Inside a pool robot, an 8 mm cable with a foamed jacket runs along a flat plastic wall 2.5 mm thick. It must be clamped there so that a 50 N pull never reaches its plug. Screws can enter from the wall's other side, 8.5 mm to either side of the cable's centreline, and there are 20 mm of free depth in front of the wall. The foamed jacket may be squeezed by about a quarter, but not crushed. The place is flooded with chlorinated water. Assemblers fit the clamp with the cable already in place, 20,000 times a year.

The squeeze must not depend on how hard someone turns a screwdriver. So this clamp has two bosses that land on the wall and fix the gap: its teeth stop 6 mm from the wall, and the 8 mm cable is squeezed by a quarter every time.

There are two teeth across the cable, 8 mm apart, tapering to about 1.2 mm at their tips, so they sink into the jacket in two places. Side ribs as tall as the bosses keep the cable between them. The back is 3 mm thick, and the whole stands 11.2 mm off the wall.

Glass-filled polypropylene is stiff, takes thread-forming screws and isn't harmed by pool water. The 3.5 mm screws come through the wall into cored holes, so no nuts are needed. Everything draws one way, which makes a plain two-plate mould. Whether it holds 50 N is to be tested.

The model, in FreeCAD:

```python
"""Cord grip."""

import math
import FreeCAD as App
import Part
from FreeCAD import Vector

RIB = 1.5
DRAFT = 0.75
PILOT = 0.8  # hole for a thread-forming screw, in diameters
MEDIUM = 3.5
CABLE_D = 8
GRIP_SCREW = 8.5
GRIP_W = 13
GRIP_GAP = 6
GRIP_BACK = 8.2


def slope(degrees):
    return math.tan(math.radians(degrees))


def opposite(u, v):
    return [(u, v), (-u, -v)]


def rect(length, width, z, radius=0, at=(0, 0)):
    """A rectangular wire at height z, centred on at, with rounded corners if radius is given."""
    signs = ((-1, -1), (1, -1), (1, 1), (-1, 1))
    if not radius:
        points = [Vector(at[0] + i * length / 2, at[1] + j * width / 2, z) for i, j in signs]
        return Part.makePolygon(points + points[:1])
    bends = []
    for (i, j), start in zip(signs, (180, 270, 0, 90)):
        centre = Vector(at[0] + i * (length / 2 - radius), at[1] + j * (width / 2 - radius), z)
        angles = [math.radians(start + turn) for turn in (0, 45, 90)]
        bends.append([centre + Vector(radius * math.cos(a), radius * math.sin(a), 0) for a in angles])
    edges = []
    for bend, following in zip(bends, bends[1:] + bends[:1]):
        edges.append(Part.Arc(*bend).toShape())
        edges.append(Part.LineSegment(bend[-1], following[0]).toShape())
    return Part.Wire(edges)


def prism(length, width, z0, z1, draft=DRAFT, radius=0, at=(0, 0)):
    """A drafted block from z0 to z1: true to its outline at z0, and narrower toward z1."""
    by = abs(z1 - z0) * slope(draft)
    root = rect(length, width, z0, radius, at)
    tip = rect(length - 2 * by, width - 2 * by, z1, radius and radius - by, at)
    return Part.makeLoft([root, tip], True, True)


def boss(d, z0, z1, spot, draft=DRAFT):
    """A round boss, d across at z0 and narrower toward z1, below it."""
    height = z0 - z1
    return Part.makeCone(d / 2 - height * slope(draft), d / 2, height, Vector(spot[0], spot[1], z1))


def pilot(screw, z0, z1, spot):
    """The cored hole for a thread-forming screw that enters at z0, with its lead-in and draft."""
    r, lead = screw * PILOT / 2 + 0.05, 0.4
    profile = Part.makePolygon([
        Vector(0, 0, z0),
        Vector(r + 0.4, 0, z0),
        Vector(r, 0, z0 + lead),
        Vector(r - (z1 - z0) * slope(0.5), 0, z1),
        Vector(0, 0, z1),
        Vector(0, 0, z0),
    ])
    hole = Part.Face(profile).revolve(Vector(0, 0, 0), Vector(0, 0, 1), 360)
    return hole.translated(Vector(spot[0], spot[1], 0))


back, screws, half = GRIP_BACK + 3, opposite(0, GRIP_SCREW), CABLE_D / 2 + 1.3

grip = prism(GRIP_W, 2 * (GRIP_SCREW + MEDIUM + 0.8), back, GRIP_BACK, radius=4)
bosses = [boss(2 * MEDIUM + 1, GRIP_BACK, 0, spot) for spot in screws]
ribs = [prism(GRIP_W - 1, RIB + 0.3, GRIP_BACK, 0, 0.5, at=(0, v)) for v in (half, -half)]
teeth = [prism(2.8, 2 * half, GRIP_BACK, GRIP_GAP, 20, at=(u, 0)) for u in (GRIP_W / 2 - 2.5, 2.5 - GRIP_W / 2)]
grip = grip.multiFuse(bosses + ribs + teeth).removeSplitter()
for spot in screws:
    grip = grip.cut(pilot(MEDIUM, 0, back, spot))

result = grip
Part.show(result)
```
